We need 8,000 carriers a year for the magnetic ring that shows a robot joint's output angle. The ring is 20 mm in bore, 34 mm outside and 1.5 mm thick, and rides on a 19.57 mm tube; with its front face as datum, the sensors lie 0.5 mm ahead, and the end of a hollow motor shaft lies 6.2 mm behind. A hub on that shaft spins round the carrier at 2,020 rpm with a 38 mm bore, and a 2 mm hole in its wall, 3.6 mm behind the datum, lets a key through. The gap must be set at assembly by up to 0.3 mm either way and then stay, and the carrier must come off again for service.

Gear, housing and tube all add to the error in the sensor gap, so no shoulder on the tube could hold 0.5 mm. The hub is therefore bored straight through at 19.6 mm and slides on the tube until a gauge sets it. One M2.5 set screw then holds it, level with the key hole, 2.1 mm above the underside.

The load is only the ring's weight. 6061 bar turns easily and doesn't disturb the magnetic track.

The body is 4.2 mm thick, enough for the set screw, and leaves 0.5 mm to the shaft's end, or 0.2 mm at the lowest setting. A diameter of 36 mm runs 1 mm inside the spinning hub. A lip of 34.1 mm bore centres the ring and leaves a film for adhesive. It is 1.2 mm high, so the ring stands 0.3 mm proud and the lip never comes nearest to the sensors.

The model, in CadQuery:

```python
"""Large output encoder hub. Z runs toward the sensors; the ring's front face, the datum, lies at z = 49.5."""

import cadquery as cq

BOND = 0.1  # play of a seat that is bonded with epoxy
SHIELD_T = 3
OUTPUT_RING_D, CODE_RING_T, CODE_RING_W = 20, 1.5, 7  # bore, thickness, width
READ_HEAD_T = 1
READ_GAP = 0.5
OUTPUT_HUB_D, OUTPUT_HUB_T, HUB_LEDGE = 36, 4.2, 1.2
HUB_SCREW = (2.5, 6)
HUB_SCREW_RISE = 2.1

# Z runs along the joint toward the cap, X toward the side face; the origin is where they cross.
tube_d = 20  # centre tube
deck = 25  # face for the end shield
lower_spacer = 23

tube_seat = tube_d - 0.4
shield_top = deck + SHIELD_T  # heights along the axis from here on
board = shield_top + lower_spacer
code = board - READ_HEAD_T - READ_GAP - CODE_RING_T
output_hub = code - OUTPUT_HUB_T

seat = OUTPUT_RING_D + 2 * CODE_RING_W + BOND

piece = (
    cq.Workplane("XY", origin=(0, 0, output_hub))
    .circle(OUTPUT_HUB_D / 2)
    .circle(tube_seat / 2)
    .extrude(OUTPUT_HUB_T + HUB_LEDGE)
    .faces(">Z")
    .workplane(origin=(0, 0, 0))
    .circle(seat / 2)
    .cutBlind(-HUB_LEDGE)
)
piece = piece.faces("<Z").edges(cq.selectors.RadiusNthSelector(0)).chamfer(0.3)
piece = piece.faces(">Z").edges(cq.selectors.RadiusNthSelector(0)).chamfer(0.3)

screw_hole = (
    cq.Workplane("YZ", origin=(0, 0, output_hub + HUB_SCREW_RISE))
    .circle(HUB_SCREW[0] / 2)
    .extrude(OUTPUT_HUB_D)
)

result = piece.cut(screw_hole)
```
